A robot of up to 1,000 kg is slung from a spreader by four eyes, and two of them must be able to carry it alone, each pulled straight up by a shackle with a 19 mm pin and a 27 mm jaw. Two eyes stand on the level top edge of a 20 mm steel plate; the other two stand out from the upright face of a 10 mm plate, where a cover lies 50 mm away. One shape should serve both places, at 600 a year.

Two eyes sharing the robot take 1,000 × 9.81 / 2 = 4.9 kN each. The places on the upright face are the harder ones, because there the pull runs along the plate and bends the eye at its root.

I cut the eye from 12 mm S355 plate and weld it on. It fits on the 20 mm edge with 4 mm either side for the weld, and enters the shackle's jaw easily.

The hole is 22 mm, for the 19 mm pin, and its centre stands 22 mm from the foot. A 24 mm radius round it leaves 13 mm of steel, and makes the eye 46 mm high, inside the cover. The foot is 52 mm long. Bending there is 4,900 × 22 / (12 × 52² / 6) = 20 MPa, and the section beside the hole sees 4,900 / (26 × 12) = 16 MPa. The margin is large, as it should be for lifting.

CAD program (CadQuery, mm):

```python
"""Lifting eye."""

from math import acos, atan2, cos, hypot, sin
import cadquery as cq

EYE = (24, 22, 12, 22)


def make_lifting_eye():
    """Four of them stand round and above the centre of mass; the robot is slung from a spreader, with its shells off."""
    radius, hole, thickness, height = EYE
    foot = radius + 2
    # the sides run from the corners of the foot, tangent to the eye
    out = atan2(height, -foot) - acos(-radius / hypot(foot, height))
    x, y = radius * cos(out), height + radius * sin(out)
    return (
        cq.Workplane("XY")
        .moveTo(-foot, 0)
        .lineTo(foot, 0)
        .lineTo(x, y)
        .threePointArc((0, height + radius), (-x, y))
        .close()
        .moveTo(0, height)
        .circle(hole / 2)
        .extrude(thickness)
    )


result = make_lifting_eye()
```
